- Covers a turning chamber and lets six pipettes through, every 60°, their axes at radius 48.5 mm. Handles are up to 32 mm across; each has an ejector arm up to 18 mm out from its axis, pointing outward.
- Datum: the chamber's shoulder, height 0. The shoulder's edge has six lobes of radius 83.5, in line with the pipettes, and flutes 6.2 deep between them.
- A tongue stands up 5 mm from the shoulder, 2.4 mm in from that edge, leaning in 2°. It has windows 8.5 mm wide, from height 0 to 2.8, at 60°, 120°, 240° and 300°.
- Below: a pipette holder with a 38 mm hub, drafted to 37.6 mm at its top, which is at height 11.6.
- Above: a post with a foot 58 mm across. Three 2.9 mm screws at radius 11 join hub and post through this part.
- Loads: 15 N lift; 150 N mm torque; 20 N sideways, 120 mm up.
- Users never remove it; repairers do.
- Wiped with 70% ethanol; ultraviolet from below.
- 3,000 a year.

This cover has to pass handles, carry the post's loads to the chamber's rim and lock without tools. I injection mould it in ASA, which is springy enough for a snap and stands light better than ABS.

The outline follows the lobes and flutes 0.5 mm inside the shoulder's edge, so the flutes carry the torque. The top is 2.4 mm thick and the skirt 1.6 mm, with 0.3 mm play on the tongue.

Four barbs lead in at about 30° and hold at 45°, with 0.6 mm engaged. The 45° face lets them strip off the mould's core without slides, and lets a repairer pull the lid off. A 6 × 1 mm notch takes the screwdriver.

The openings are egg-shaped, 37 wide and 41.5 mm long, with the point outward for the ejector. Their inner radius of 18.5 mm leaves a 32 mm handle 1 mm of clearance, or 0.7 mm when the play at the screws takes its 0.3 mm. At 17.5 mm the handle would just touch the inner edge, and the play could put it 0.3 mm into that edge.

The openings also let ultraviolet out: past any handle, or through an empty place, a user can look straight at the lamp, which harms eyes and skin. The lid can't close round every handle, so I ask the base's designer for a 2 mm polycarbonate hood over the lid and pipettes, with a switch in the lamp's lead that keeps the lamp off while the hood is off. Both go on the product's fixed base, because no wire can follow the turning chamber.

To pass the lobes, the hood needs a radius of 86 mm inside, so 88 mm outside, and it must clear the knob and the tallest pipette by 5 mm. The base's radius is only 81.5 mm, so it needs lugs at its rim, out to 89 mm, for the hood to stand on. The switch is sunk into one of them, where a tab on the hood's lower edge presses it but a finger can't. The start key lies inside the hood's circle, so the hood's front is cut away over it, 100 mm wide and up to 70 mm above the bench, which is still 133 mm below the shoulder. The lid stays inside the lobes and needs no change for the hood. Without hood and switch, the product mustn't be used.

Under the top, a ring leads the hub in with 0.5 mm play; the screws locate it, to 0.3 mm, through 3.2 mm holes in both parts. Six ribs, 1.6 mm thick, run from the ring to the flutes, 5.5 mm deep at the ring and about 2 mm at the flutes, where the top has curved down. They take the post's side load between the openings.

CAD program (build123d, mm):

```python
"""Lid. The shell is the chamber, and the carrier is the pipette holder."""

from math import cos, radians, sin, tan
from build123d import *

places, wall, draft = 6, 2.4, 0.5
clear_d = 3.2
running_play = 0.3
shell_h = 170
shell_top_r = 83.5
shell_foot_r = 58
flute_r, flute_blend, flute_top, flute_foot = 24, 12, 6.2, 0.5
catch_angles = (60, 120, 240, 300)
pry_w = 6
pry_h = 1
pry_angle = 113
barb, barb_arc, barb_lead, barb_land = 1, 5, 1.7, 0.3
lid_h, lid_inset, lid_skirt, lid_lean, lid_edge, lid_crown_r = 14, 0.5, 1.6, 2, 6, 700
opening_at, opening_r, point_at, point_r = 50, 18.5, 64, 9  # clears a 32 mm handle by 1 mm at the inner edge
rib_t, rib_h = 1.6, 5.5
carrier_r = 19
stem_screw_r = 11
dome_r = 29
stem_screws = [(stem_screw_r * cos(radians(a)), stem_screw_r * sin(radians(a))) for a in (90, 210, 330)]
ON_FLOOR = (Align.CENTER, Align.CENTER, Align.MIN)
DOWN = (0, 0, -1)


def slant(height, angle=draft):
    return height * tan(radians(angle))


def shell_size(z):
    """Radius over the lobes, and depth of the flutes, z above the shell's foot."""
    return shell_foot_r + (shell_top_r - shell_foot_r) * z / shell_h, flute_foot + (flute_top - flute_foot) * z / shell_h


def fluted(height, inset, z):
    """The shell's outline at that height, moved in by inset and laid at z."""
    r, depth = shell_size(height)
    with BuildSketch() as outline:
        Circle(r - inset)
        with PolarLocations(r - depth + flute_r, places, start_angle=30):
            Circle(flute_r + inset, mode=Mode.SUBTRACT)
        fillet(vertices(), flute_blend - inset)
    return Pos(0, 0, z) * outline.sketch


def lid_body(side=0.0, top=0.0):
    """The lid as a solid, its skirt moved in by side and its crown down by top."""
    with BuildPart() as body:
        loft([fluted(shell_h, lid_inset + side + slant(z, lid_lean), z) for z in (0, 20)], ruled=True)
        with BuildSketch(Plane.XZ.rotated((0, 0, 180 / places))):
            flat, edge = (dome_r + 1, lid_h - top), (90, lid_h - 5.2 - top)
            with BuildLine():
                Polyline(flat, (0, flat[1]), (0, -1), (90, -1), edge)
                RadiusArc(flat, edge, lid_crown_r)
            make_face()
        revolve(mode=Mode.INTERSECT)
        fillet([edge for edge in edges() if all(1 < end.Z < lid_h - top - 1 for end in edge.vertices())], lid_edge - 1.6 * side)
    return body.part


with BuildPart() as room:
    add(lid_body(lid_skirt, wall))
    with BuildSketch(Plane.XY.offset(lid_h - wall)):  # ribs from a ring round the carrier to each flute
        Circle(carrier_r + running_play + wall)
        with PolarLocations(shell_top_r / 2, places, start_angle=30):
            Rectangle(shell_top_r, rib_t)
        fillet(vertices().filter_by(lambda v: Vector(v).length < dome_r), 2 * rib_t)
        Circle(carrier_r + running_play, mode=Mode.SUBTRACT)
    extrude(amount=rib_h, dir=DOWN, taper=draft, mode=Mode.SUBTRACT)
with BuildPart() as catch:  # leads in at 30 degrees and holds at 45, so that it strips off the core
    with BuildSketch(Plane.XZ):
        skirt, crest = shell_top_r - lid_inset - lid_skirt, barb_lead + barb_land
        Polygon((skirt, 0), (skirt + barb, 0), (skirt + barb, crest + 2 * barb), (skirt - barb, crest), (skirt - barb, barb_lead), align=None)
    revolve(revolution_arc=barb_arc)
with BuildPart() as lid:
    add(lid_body())
    add(room.part, mode=Mode.SUBTRACT)
    with Locations([Rot(0, 0, a - barb_arc / 2) for a in catch_angles]):
        add(catch.part)
    with PolarLocations(skirt, 1, start_angle=pry_angle):  # for the repairer's screwdriver
        Box(pry_w, pry_w, pry_h, align=ON_FLOOR, mode=Mode.SUBTRACT)
    with BuildSketch(mode=Mode.PRIVATE) as opening:
        lean = (opening_r - point_r) / (point_at - opening_at)
        a, b = [(x + r * lean, r * (1 - lean**2) ** 0.5) for x, r in ((opening_at, opening_r), (point_at, point_r))]
        with BuildLine():
            ThreePointArc(a, (opening_at - opening_r, 0), (a[0], -a[1]))
            ThreePointArc(b, (point_at + point_r, 0), (b[0], -b[1]))
            mirror(Line(a, b))
        make_face()
    with BuildSketch():
        with PolarLocations(0, places):
            add(opening.sketch)
        with Locations(stem_screws):
            Circle(clear_d / 2)
    extrude(amount=lid_h, mode=Mode.SUBTRACT)
    with Locations((0, 0, lid_h - wall)):  # room for the carrier's sprue scar
        Cylinder(3.5, 0.4, align=ON_FLOOR, mode=Mode.SUBTRACT)
    crown = faces().filter_by(lambda face: face.normal_at().Z > 0.9).sort_by(SortBy.AREA)[-1]
    fillet([edge for rim in crown.inner_wires() if rim.center().X ** 2 + rim.center().Y ** 2 > dome_r**2 for edge in rim.edges()], 0.8)

result = lid.part
```
